- The turret of a small robot arm has two upright side plates, 3 mm thick, with inner faces 45 mm apart. This part joins them at the back. Datum: the middle between the sides, and their lower edge.
- Each side plate has slots 3.2 mm wide for this part, at heights 0 to 4.1 and 13.4 to 17.1 mm, and a 3.4 mm hole at 9 mm.
- The turret floor has a tail 10 mm wide and 3 mm thick, centred, at 3.4 to 6.4 mm. It must be held here.
- An inner upright 3 mm thick ends in a tab from 9.4 to 13.5 mm high, 1.3 to 4.3 mm left of the middle. It needs support too.
- A servo lead, 3.6 x 1.2 mm, must be tied to the rear face 5 mm right of the middle, near the top.
- A crank sweeps down to 23 mm.
- Load: about 4 N up or down at each end when a servo stalls.
- It must come off with hand tools. 2,000 a year.

Everything that meets here is a flat tab or a slot, so the part is a flat plate: 3 mm acrylic, laser-cut, 45 mm wide between the sides and 18 mm high. That stays 5 mm under the crank.

Two tabs at each end, 4 and 3.5 mm high, fill the side plates' slots and take the 4 N in shear. Between them, at 9 mm, a T-shaped slot runs 10 mm in from each end. It holds a captive M3 nut, so a screw through the side plate pulls the joint tight and comes out again without harming the acrylic.

One closed slot, 10.2 x 3.2 mm, holds the floor's tail. Another, 3.2 mm wide, holds the inner upright's tab. Between them 2.7 mm of material remains.

A 3.2 mm hole 4.6 mm below the top edge takes a small cable tie for the lead and leaves a 3 mm web for it to pull on.

The part in FreeCAD (millimetres):

```python
"""Rear plate, drawn flat: x is the turret's y, to the left from the middle; y is the turret's z, upward, with the side plates' lower edge at 76. z = 0 is the rear face."""

import FreeCAD as App
import Part
from FreeCAD import Vector

RUN = 0.2
SHEET = 3
PIVOT_HOLE = 3.2
SLOT = SHEET + RUN
NUT_HIGH, NUT_FLATS, NUT_IN, T_SLOT_DEEP = 2.4, 5.5, 3.2, 10
BASE_TOP = 74
LEVER_SEAT = 8.4
TURRET_HALF = 22.5
TURRET_BOTTOM = 76
FLOOR_Z = BASE_TOP - SHEET + LEVER_SEAT
CROSS_TOP = 94
CROSS_SCREW_Z = 85
CROSS_TABS = [(TURRET_BOTTOM, 80), (89.5, 93)]
SUPPORT_TAB, SUPPORT_BRIDGE = (FLOOR_Z + SHEET, 89.5), FLOOR_Z + SHEET + 3
FLOOR_TAIL = 10
LAYER = SHEET + RUN
CRANK_Y = TURRET_HALF + SHEET - LEVER_SEAT - SHEET  # each plate's face of least y
SUPPORT_Y = CRANK_Y - 4 * LAYER
TIE_THICK = 1
REAR_TIE_Y = -5
LEAD_TIE_WEB = 3.6


def hole(diameter, x, y):
    return Part.makeCylinder(diameter / 2, SHEET, Vector(x, y, 0))


def patch(x0, x1, y0, y1):
    return Part.makeBox(x1 - x0, y1 - y0, SHEET, Vector(x0, y0, 0))


def t_slot():
    """Room for an M3 screw and its captive nut, running along +x from a plate's edge."""
    screw = patch(0, T_SLOT_DEEP, -PIVOT_HOLE / 2, PIVOT_HOLE / 2)
    nut = patch(NUT_IN, NUT_IN + NUT_HIGH + RUN, -(NUT_FLATS + RUN) / 2, (NUT_FLATS + RUN) / 2)
    return screw.fuse(nut).removeSplitter()


def cross_plate(slot_bottom):
    """A plate between the turret's sides, drawn in y and z, with a slot for the inner support."""
    cross = patch(-TURRET_HALF, TURRET_HALF, TURRET_BOTTOM, CROSS_TOP)
    tabs = [patch(-TURRET_HALF - SHEET, TURRET_HALF + SHEET, z0, z1) for z0, z1 in CROSS_TABS]
    cross = cross.multiFuse(tabs).removeSplitter()
    for way in (-1, 1):
        place = App.Placement(
            Vector(-way * TURRET_HALF, CROSS_SCREW_Z, 0),
            App.Rotation(Vector(0, 0, 1), 90 - 90 * way),
        )
        cross = cross.cut(t_slot().transformed(place.toMatrix()))
    return cross.cut(patch(SUPPORT_Y - RUN / 2, SUPPORT_Y + SHEET + RUN / 2, slot_bottom - RUN / 2, SUPPORT_TAB[1] + RUN / 2))


rear = cross_plate(SUPPORT_BRIDGE)
rear = rear.cut(patch(-(FLOOR_TAIL + RUN) / 2, (FLOOR_TAIL + RUN) / 2, FLOOR_Z, FLOOR_Z + SLOT))
rear = rear.cut(hole(PIVOT_HOLE, REAR_TIE_Y, CROSS_TOP - LEAD_TIE_WEB - TIE_THICK))

result = rear.removeSplitter()
Part.show(result)
```
